This plate closes the arm clamp of a small quadcopter from below and carries its camera nose. Measured from the middle of the clamp, x aft, eight M2 screws pass up through it at (±5, ±5) and (±11.9, ±15.5) mm. Their heads are 3.8 mm across, with a 3.48 mm bearing face, and each pulls 750 N. Flight-board screws, also M2, pass at (±10, ±10). Two M2 standoffs stand on it at (−24.5, ±7.5), held by screws from below. The nose rests on its top as a rim that reaches forward to x = −53, 19.6 mm wide outside and open 14.3 mm wide inside. The craft lands on this side, on grass and gravel. The shop has a router but no fibre-epoxy sheet, and needs 500 a year.

The plate is flat, with holes and an outline, so it is drilled and routed from 2 mm phenolic laminate, the light sheet that this shop can cut.

The clamp screws decide the holes. A 3.48 mm bearing face on a plain 2.2 mm hole covers 5.7 mm², which gives 130 MPa at 750 N. A 0.3 mm countersink would cut that ring to 3.4 mm² and raise the pressure to about 220 MPa, so these eight stay plain. Only the two standoff holes are countersunk underneath, to lead their screws in.

The outline follows the work. Lobes reach out to y = ±19.8 round the outer clamp screws, the waist between them is cut back, and the front narrows to the nose's 19.6 mm. The front opening is 12 mm wide, inside the nose's 14.3 mm, so the sides of the rim stand fully on the plate. A smaller opening lies just ahead of the inner clamp screws.

CAD program (build123d, mm):

```python
"""Lower plate."""

import math
from build123d import *

PLATE_T = 2
M2_CLEAR = 2.2
HOLE_LEAD = 0.3  # countersink where a standoff screw enters the plate
FRONT_POST = (-24.5, 7.5)
INNER_SCREW, OUTER_SCREW = (5, 5), (11.9, 15.5)
STACK = 20  # 20 x 20 M2 pattern of flight boards and transmitters
CHIN_X, CHIN_HALF = -53, 9.8
CHIN = [(CHIN_X, 3.9, 7.6), (-45.8, CHIN_HALF, 14)]
LOBE = [(8.2, 19.8, 1.2), (13.7, 19.8, 2)]
LOBE_CORNER = (17.4, 15.8, 2)
LOWER_FRONT = [(-27.6, CHIN_HALF, 6), (-24.8, 11, 5), (-21, 11.1, 2.5)]
LOWER_WAIST = (0, 9.8, 7.8)
LOWER_BACK = (8.7, 4.9, 6)
CHIN_WINDOW = [(-49.1, 2.7, 5), (-44.5, 6, 8), (-29.5, 6, 4.5), (-26.6, 2.6, 4)]
LEAD_WINDOW = [(-21.4, 2.3, 2.3), (-16.8, 2.3, 2.5), (-15.4, 6.1, 3), (-9.6, 6.1, 3)]


def mirrored(half):
    """The whole of an outline that is symmetric about x."""
    return [*half, *((x, -y, r) for x, y, r in reversed(half) if y)]


def forward(corners):
    """The same corners, mirrored to the front."""
    return [(-x, y, r) for x, y, r in reversed(corners)]


def pair(x, y):
    return [(x, -y), (x, y)]


def four(x, y):
    return pair(-x, y) + pair(x, y)


def outline(corners, plane=Plane.XY):
    """A closed sketch through corners (x, y, radius), each rounded to its radius."""
    points, bends = [Vector(x, y) for x, y, _ in corners], []
    for k, (point, (_, _, radius)) in enumerate(zip(points, corners)):
        back, ahead = (points[k - 1] - point).normalized(), (points[(k + 1) % len(points)] - point).normalized()
        half = math.radians(back.get_angle(ahead)) / 2
        reach, rise = radius / math.tan(half), radius / math.sin(half) - radius
        bends.append((point + back * reach, point + (back + ahead).normalized() * rise, point + ahead * reach))
    with BuildSketch(plane) as sketch:
        with BuildLine():
            for before, bend in zip(bends[-1:] + bends, bends):
                if (bend[0] - before[2]).length > 1e-6:
                    Line(before[2], bend[0])
                if (bend[2] - bend[0]).length > 1e-6:
                    ThreePointArc(*bend)
        make_face()
    return sketch.sketch


STACK_HOLES = four(STACK / 2, STACK / 2)
CLAMP_HOLES = four(*INNER_SCREW) + four(*OUTER_SCREW)
LONG_POSTS = pair(*FRONT_POST)
UP = (0, 0, 1)
OVER = (180, 0, 0)  # turned over
SCREW_HOLE = {"radius": M2_CLEAR / 2, "counter_sink_radius": M2_CLEAR / 2 + HOLE_LEAD, "counter_sink_angle": 90}


def from_below(points):
    return [Location((x, y, 0), OVER) for x, y in points]


lobe = [*LOBE, LOBE_CORNER]
with BuildPart() as plate:
    extrude(outline(mirrored([*CHIN, *LOWER_FRONT, *forward(lobe), LOWER_WAIST, *lobe, LOWER_BACK])), PLATE_T, dir=UP)
    for window in (CHIN_WINDOW, LEAD_WINDOW):
        extrude(outline(mirrored(window)), PLATE_T, dir=UP, mode=Mode.SUBTRACT)
    # the clamp holes are plain, so that the arm screws' heads bear on their whole ring
    with Locations(*STACK_HOLES, *CLAMP_HOLES):
        Hole(M2_CLEAR / 2)
    with Locations(*from_below(LONG_POSTS)):
        CounterSinkHole(**SCREW_HOLE)

result = plate.part
```
